The lowest lens of a microscope's illuminator needs a mount that slides 2 mm up and down from its middle position to focus, and is locked by hand. The lens is biconvex, 50 mm across, 17 mm thick, with faces of 48.6 mm radius, and weighs 50 g. It hangs under a fixed spigot 50 mm in diameter and 18 mm long, with a 0.5 mm chamfer at its end. Measured down from the spigot's shoulder, the lens's middle belongs at 36.6 mm in the middle position. A groove 7.1 mm wide and 0.8 mm deep runs round the spigot at 11 mm, for the tip of an M3 thumb screw, 110 degrees round from the right. Two screw heads reach 25.25 mm from the axis over the first 3 mm. Their counterbores leave two open slots in the spigot's surface, at the front and the rear, 3.9 mm wide and running down to its end. Stray light should not be reflected; 300 are made a year.

Spigot and lens have the same diameter, so one plain bore can guide on the first and hold the second. The mount is a sleeve turned from aluminium tube, 56 mm outside and 50.1 mm inside, 37.3 mm long, anodised black.

At the foot a lip 1 mm thick narrows the opening to 46 mm. The lens rests on it by its curved face, which puts its middle at the height asked for, and its lower face bulges through. Adhesive at its rim keeps it from lifting.

In the middle position the sleeve's top is 3 mm below the shoulder, so 1 mm is left after the 2 mm rise. There the two screw heads would foul a 50.1 mm bore. The mouth is therefore opened to 51.1 mm for the first 2.5 mm. An M3 cross hole in the 3 mm wall lies level with the groove; its screw locks the sleeve, and the groove's sides end the travel.

With the groove at 11 mm, the sleeve would be poorly guided. At the bottom of the travel the wide mouth reaches 7.5 mm below the shoulder, past that groove's upper side at 7.45 mm. The bore would then guide only on the 2.95 mm between the groove and the end chamfer. With 0.1 mm of play on a diameter of 50 mm, a land shorter than the root of 2 x 50 x 0.1, or 3.2 mm, does not stop a sleeve from tipping: once the screw is loosened, the sleeve would hang askew from its tip, and the bore's upper edge would catch under the groove's upper side. The cross hole therefore lies 1.5 mm lower, at 12.5 mm, and the spigot's designer is asked to move the groove down by as much. That leaves 1.45 mm of bearing above the groove and as much below it. From end to end that is 10 mm, which holds the sleeve to 0.1 / 10, or 0.6 degrees. Hole and groove must move together: with the groove left at 11 mm, the sleeve could sink only 0.55 mm from its middle position.

And 1.6 turns of the thumb screw take its tip out of the 0.8 mm groove: held by that screw alone, sleeve and lens, about 100 g, would then fall on the stage. They would also fall if the screw were only eased and the sleeve turned 20 degrees, for the tip then slides out down a slot. Two more M3 cross holes, 120 degrees to each side of the first, therefore each take an M3 x 3 set screw, fixed with threadlocker and with its tip 0.5 mm deep in the groove. They go in once the sleeve is on the spigot: each is run in to the groove's floor and turned back 0.6 of a turn. The slots lie 180 degrees apart, so the two tips never meet them together, and at least one set screw always holds the sleeve up when the thumb screw is loose.

The model, in build123d:

```python
"""Condenser cell. The lens lies on its lip, and its mouth clears the spigot's two screw heads.
z points up, and z = 0 lies 34 above the spigot's shoulder."""

import math
from build123d import *

UP = (0, 0, 1)
CUT = Mode.SUBTRACT


def polar(radius, angle, centre=(0, 0)):
    return (centre[0] + radius * math.cos(math.radians(angle)), centre[1] + radius * math.sin(math.radians(angle)))


CONDENSER_LENS, CONDENSER_LENS_H = (50, 17, 48.6), -70.6  # diameter, thickness and radius of its faces; z of its middle
CELL_H = (-74.3, -37)
CELL_WALL = 3
CELL_SCREW = (110, -46.5)  # angle and z of the thumb screw, level with the middle of the spigot's groove


def facing(at, way=UP, turn=None):
    """A place whose z axis points the given way."""
    return Location(Plane(at, x_dir=turn, z_dir=way))


def outline(corners):
    """A sketch through corners (u, v) or (u, v, radius)."""
    with BuildSketch() as sketch:
        with BuildLine():
            Polyline(*[c[:2] for c in corners], close=True)
        make_face()
        for u, v, radius in (c for c in corners if len(c) == 3):
            fillet(sketch.vertices().sort_by_distance((u, v, 0))[0], radius)
    return sketch.sketch


def turned(*corners, mode=Mode.ADD):
    """A body of revolution about z, through corners (radius, z)."""
    revolve(Plane.XZ * outline(corners), Axis.Z, mode=mode)


def holes(d, depth, way, points, lead=0):
    """Holes into a face that looks the given way, with a lead-in chamfer if one is named."""
    with Locations(*[facing(p, way) for p in points]):
        Cylinder(d / 2, depth, align=(Align.CENTER, Align.CENTER, Align.MAX), mode=CUT)
        if lead:
            Cone(d / 2, d / 2 + lead, lead, align=(Align.CENTER, Align.CENTER, Align.MAX), mode=CUT)


(d, thickness, curve), (low, high), (angle, level) = CONDENSER_LENS, CELL_H, CELL_SCREW
bore, lip, r = d / 2 + 0.05, d / 2 - 2, d / 2 + CELL_WALL
seat = round(CONDENSER_LENS_H - thickness / 2 + curve - math.sqrt(curve ** 2 - lip ** 2), 1)
with BuildPart() as cell:
    turned((lip, low), (r - 1.5, low), (r, low + 1.5), (r, high - 0.5), (r - 0.5, high), (bore + 0.5, high), (bore + 0.5, high - 2.5), (bore, high - 2.5),
           (bore, seat), (lip, seat))
    for a in (angle, angle - 120, angle + 120):  # M3: the thumb screw, and two set screws that keep the cell from falling
        holes(3, CELL_WALL + 1, (*polar(1, a), 0), [(*polar(r, a), level)])

result = cell.part
```
